Behind a robot's laser scanner, a wall has to hide the wiring and hold up the rear edge of the slot's ceiling. Datum: the floor plate's top, on the centre line, at the wall's front face.

- Side covers: inner faces 228.5 to each side.
- Ceiling: underside 67 up. It starts at the wall, and its clearance holes for M4, screwed from above, are at ±100 and ±200, 10 ahead.
- Floor plate: M4 threads at ±150, 10 ahead.
- Slot's floor: a 1 mm sheet above the floor plate, underside 13 up. It starts 0.3 ahead of the wall.
- Two frame posts, 20 square, at ±175; their front faces are 3 behind the datum.
- The scanner's cable, 3.5 thick, crosses under the wall 14 to the right, its middle 5 up.
- The ceiling brings at most 30 N.
- The wall is seen through the slot.

Make 200 a year.

The posts leave 3 mm, so the wall is a single 1.5 mm sheet of DC01 and stands 1.5 mm clear of them. It is laser-cut, folded and powder-coated.

It is 456.4 mm wide, which leaves 0.3 mm at each side cover. The lower edge stops 8 mm above the floor plate, where the slot's floor hides the gap. The scanner's cable reaches 6.75 mm, so it passes beneath without a notch or a grommet.

Four tabs at the top fold forward under the ceiling. Their 5.4 mm holes take clinched M4 nuts, so that the ceiling is screwed down from above without a spanner held in the slot. Two feet at ±150 fold the same way and have 4.5 mm holes for screws into the floor plate. All six tabs are 22 mm wide. At 30 N in total the load doesn't decide the thickness.

The upper edge misses a need. Between the tabs it stops 4 mm below the ceiling, to stay clear of their bends, and nothing covers that gap: from low down, wiring shows through it. The edge must rise to 0.5 mm below the ceiling, with a notch 1.5 mm wide and 3.5 mm deep on each side of every top tab to keep the bend free.

CAD program (CadQuery, mm):

```python
"""Waist wall, in the robot's coordinates: x to the right, y ahead, z up. The brief's datum is at (0, 95, 131)."""

import cadquery as cq

CLEAR = {3: 3.4, 4: 4.5, 5: 5.5, 6: 6.6, 8: 9}  # clearance holes, ISO 273 medium
CLINCH_M4 = 5.4
SEAM = 0.3
SKIN_T, TRIM_T, SHEET_T = 1, 0.5, 1.5
HALF_W = 470 / 2 - TRIM_T
WAIST_INSET = 4.5
WALL_Y = 95
WAIST_X = HALF_W - WAIST_INSET
CASTOR_H = 128
BASE_Z, BASE_T = CASTOR_H, 3
BASE_TOP = BASE_Z + BASE_T
BRACKET_HOLE = 15
WALL_FOOT_X = (-150, 150)
WALL_TOP_X = (-200, -100, 100, 200)
TAB_W, TAB_REACH, TAB_RISE = 22, 21, 8
TAB_HOLE = BRACKET_HOLE + SKIN_T - WAIST_INSET  # from the wall's rear face
CEILING_Z = 198


def tab(hole, width=TAB_W, t=SHEET_T):
    """A foot folded in from a wall whose outer face is x = 0; it stands on z = 0."""
    foot = (
        cq.Workplane("XZ")
        .moveTo(0, TAB_RISE)
        .lineTo(0, 2 * t)
        .tangentArcPoint((-2 * t, 0), relative=False)
        .lineTo(-TAB_REACH, 0)
        .lineTo(-TAB_REACH, t)
        .lineTo(-2 * t, t)
        .tangentArcPoint((-t, 2 * t), relative=False)
        .lineTo(-t, TAB_RISE)
        .close()
        .extrude(width / 2, both=True)
    )
    return foot.cut(cq.Workplane("XY", origin=(-TAB_HOLE, 0, 0)).circle(hole / 2).extrude(t))


half = WAIST_X - SHEET_T - SEAM
wall = cq.Workplane("XY", origin=(0, WALL_Y - SHEET_T, BASE_TOP + TAB_RISE)).box(
    2 * half,
    SHEET_T,
    CEILING_Z - TAB_RISE / 2 - (BASE_TOP + TAB_RISE),
    centered=(True, False, False),
)

foot = tab(CLEAR[4]).rotate((0, 0, 0), (0, 0, 1), -90)
for x in WALL_FOOT_X:
    wall = wall.union(foot.translate((x, WALL_Y - SHEET_T, BASE_TOP)))

top = tab(CLINCH_M4).rotate((0, 0, 0), (1, 0, 0), 180).rotate((0, 0, 0), (0, 0, 1), -90)
for x in WALL_TOP_X:
    wall = wall.union(top.translate((x, WALL_Y - SHEET_T, CEILING_Z)))

result = wall
```
